- Closes the lower back of a humanoid robot, round its battery and above its hips.
- x = 0 is the robot's middle, y points back, and z is the height above the floor.
- The frame's two side plates end at y = 91, with M3 threads at x = ±84, z = 1,045 and 1,105.
- The battery, 144 mm wide, slides in from behind above z = 1,024 and must pass with this cover in place. Its lower fixing tab is 84 mm wide and reaches down to z = 1,010.
- Two fixed hip drives of 100 mm diameter stand out behind y = 91, at x = ±112, z = 935. A cable 4.5 mm thick runs to the back of each, along its inner side.
- In front of y = 91 stands the pelvis, 160 mm wide at its top at z = 1,016. Beside it the hips swing; their caps reach up to z = 1,014 at x = ±112, y = 10.
- The front cover meets it at y = 0 above the pelvis. The upper back cover joins at z = 1,119 to 1,134.
- 300 a year, from a tool that opens in a straight line.

The cover is what remains round three large things: a battery and two hip drives. A window 146 mm wide lets the pack pass with 1 mm on each side. Under it a notch 88 mm wide clears the tab, so the battery comes out with the cover on.

Two arches of about 115 mm diameter run round the hip drives and leave more than 7 mm, which also passes the 4.5 mm cable beside each drive. Between them the cover reaches down to z = 892, and this part joins the two flanks under the window.

Above the swinging hips the flanks come forward to the front cover. Their lower edge clears the hips' caps by only 0.9 mm, so it must not come lower. Below, the edge steps back to y = 92, 1 mm behind the pelvis.

Four posts stand on the side plates' threads, with pockets for the M3 heads. All openings draw straight back, so the mould needs no slides. The material is PC-ABS, 3 mm thick because the window leaves long free edges, and it stays unpainted.

CAD program (CadQuery, mm):

```python
"""Lumbar cover."""

import math
import cadquery as cq

HIP_X = 112
HIP_ROLL_Z = 935
WALL, SEAM, DRAFT = 2.5, 0.4, 1.5  # SEAM: half the gap between covers on the frame
# z, x0, x1, y0, y1, flat
TORSO_ROWS = [(878, -44, 44, -42, 112, 0.6), (915, -60, 60, -68, 130, 0.6), (965, -92, 92, -84, 136, 0.55), (1010, -116, 116, -89, 134, 0.5),
              (1070, -118, 118, -92, 130, 0.5), (1120, -119, 119, -94, 130, 0.49), (1165, -127, 127, -96, 132, 0.46), (1230, -132, 132, -99, 134, 0.44),
              (1290, -134, 134, -101, 134, 0.43), (1340, -134, 134, -95, 126, 0.44), (1386, -132, 132, -77, 104, 0.46), (1406, -106, 106, -57, 88, 0.5),
              (1430, -56, 56, -28, 62, 0.5)]
PLATE = 8
FLOOR_Z = 1016
DECK_Z = 1276
FRAME_BACK = 91
TORSO_WALL = 3
LUMBAR_POSTS = [(x, z) for x in (-84, 84) for z in (1045, 1105)]
BATTERY = (-72, 72, 1030, 1262)


def spline(poles):
    """A cubic curve with evenly spaced knots, drawn toward its poles."""
    p = [cq.Vector(*pole) for pole in poles]
    points = [
        p[0],
        (p[1] * 3 + p[2] * 7 + p[3] * 2) * (1 / 12),
        *((a + b * 4 + c) * (1 / 6) for a, b, c in zip(p[2:-4], p[3:-3], p[4:-2])),
        (p[-4] * 2 + p[-3] * 7 + p[-2] * 3) * (1 / 12),
        p[-1],
    ]
    tangents = [(p[1] - p[0]) * 3, (p[-1] - p[-2]) * 3]
    return cq.Edge.makeSpline(points, tangents=tangents, parameters=[float(i) for i in range(len(points))], scale=False)


def section(z, x0, x1, y0, y1, flat, slope):
    """The outline at height z. Front and back half lean in from the parting by slope, the draft."""
    x, half, edges = (x0 + x1) / 2, (x1 - x0) / 2, []
    quarter = [(1, 0), (1, 0.2), (1, 0.42), (0.9, 0.6), (flat + 0.14, 0.91), (flat, 1), (flat - 0.2, 1)]
    for far in (y0, y1):
        lean = min(slope * abs(far), 0.5 * half)
        edges.append(spline([(x + (half - lean * v) * u, far * v, z) for u, v in quarter + [(-u, v) for u, v in quarter[::-1]]]))
    return cq.Wire.assembleEdges(edges)


def even(rows):
    """Rows at even steps, on curves that pass through the given ones and never overshoot them."""
    steps = [math.hypot(b[0] - a[0], 1.5 * max(abs(v - u) for u, v in zip(a[1:5], b[1:5]))) for a, b in zip(rows, rows[1:])]
    rates = [[(v - u) / h for u, v in zip(a, b)] for a, b, h in zip(rows, rows[1:], steps)]
    slopes = [rates[0], *([2 * p * q / (p + q) if p * q > 0 else 0 for p, q in zip(a, b)] for a, b in zip(rates, rates[1:])), rates[-1]]
    out, count = [], len(rows) * 3 // 2 + 1
    for i in range(count):
        s, k = i * sum(steps) / (count - 1), 0
        while k < len(steps) - 1 and s > steps[k]:
            s, k = s - steps[k], k + 1
        t, h = s / steps[k], steps[k]
        out.append([(1 + 2 * t) * (1 - t) ** 2 * a + t * (1 - t) ** 2 * h * p + t * t * (3 - 2 * t) * b + t * t * (t - 1) * h * q
                    for a, b, p, q in zip(rows[k], rows[k + 1], slopes[k], slopes[k + 1])])
    return out


def body(rows, wall=0):
    """A smooth solid through the rows, or with a wall the room inside it, which is open at both ends."""
    rows, wires = even(rows), []
    for k, row in enumerate(rows):
        a, b = rows[max(k - 1, 0)], rows[min(k + 1, len(rows) - 1)]
        steep = [min(math.hypot(1, (b[i] - a[i]) / (b[0] - a[0])), 4) for i in range(1, 5)]
        z = row[0] + bool(wall) * 0.3 * ((k == len(rows) - 1) - (k == 0))
        sides = [row[i + 1] + wall * steep[i] * (-1) ** i for i in range(4)]
        wires.append(section(z, *sides, row[5], math.tan(math.radians(DRAFT)) * max(steep[:2])))
    return cq.Workplane(obj=cq.Solid.makeLoft(wires))


FAR = 260


def slope(length, angle=DRAFT):
    return length * math.tan(math.radians(angle))


def cone(d0, d1, x, y0, y1, z):
    """A round along y whose diameter goes from d0 to d1."""
    return cq.Solid.makeCone(d0 / 2, d1 / 2, y1 - y0, cq.Vector(x, y0, z), cq.Vector(0, 1, 0))


FLOOR_TOP = FLOOR_Z + PLATE
DECK_TOP = DECK_Z + PLATE
WAIST_LINE = [(-2, 1134), (22, 1133), (60, 1122), (170, 1119)]  # where the upper covers meet the lower ones: y, z


def battery_outline(by):
    """The battery window in x and z, wider by a margin all round."""
    x, top = BATTERY[1] + 1, BATTERY[3] + 1
    half = [(44 + by, FLOOR_Z - 8 - by), (44 + by, FLOOR_TOP - 1 - by), (x + by, FLOOR_TOP - 1 - by),
            (x + by, top + by), (44 + by, top + by), (44 + by, DECK_TOP + 8 + by)]
    points = [*half, *[(-u, v) for u, v in half[::-1]]]
    return (
        cq.Sketch()
        .polygon([*points, points[0]])
        .vertices("not (<Y or >Y)")
        .fillet(3)
        .reset()
        .vertices("<Y or >Y")
        .fillet(8)
        .reset()
    )


# What lies behind the parting, with the edge that steps back around the frame
keep = (
    cq.Workplane("YZ")
    .polyline([
        (FAR, 892 - slope(FAR, 0.7)),
        (FRAME_BACK + 1, 892),
        (FRAME_BACK + 1, FLOOR_Z - 3),
        (SEAM, FLOOR_Z - 1),
        (SEAM, 1160),
        (FAR, 1160 + slope(FAR, 0.7)),
    ])
    .close()
    .extrude(FAR, both=True)
    .edges(cq.selectors.NearestToPointSelector((0, FRAME_BACK + 1, FLOOR_Z - 3)))
    .fillet(4)
)

# The room inside, less the posts that stand on the frame
room = body(TORSO_ROWS, TORSO_WALL)
for x, z in LUMBAR_POSTS:
    room = room.cut(cone(10, 10 + 2 * slope(140, 0.7), x, FRAME_BACK, FRAME_BACK + 140, z))

upper = (
    cq.Workplane("YZ")
    .polyline([*[(y, z - SEAM) for y, z in WAIST_LINE], (170, 1300), (-2, 1300)])
    .close()
    .extrude(FAR, both=True)
    .edges(cq.selectors.BoxSelector((-1, 20, 1110), (1, 62, 1140)))
    .fillet(20)
)

battery_window = (
    cq.Workplane("XZ", origin=(0, 100, 0))
    .placeSketch(battery_outline(0), battery_outline(slope(70)).moved(cq.Location(cq.Vector(0, 0, -70))))
    .loft(ruled=True)
)

result = body(TORSO_ROWS).intersect(keep).cut(room).cut(upper).cut(battery_window)

# Arches around the hips
for x in (-HIP_X, HIP_X):
    result = result.cut(cone(114.5, 118, x, 180 - 88.5, 180, HIP_ROLL_Z))

# Pockets in the posts for the screws
for x, z in LUMBAR_POSTS:
    mouth = FRAME_BACK - 1
    seat = mouth + 1 + WALL
    result = result.cut(cone(3.3, 3.4, x, mouth, seat, z))
    result = result.cut(cone(6.6, 6.6 + 2 * slope(170, 0.7), x, seat, mouth + 1 + WALL + 170 - 1 - WALL, z))
```
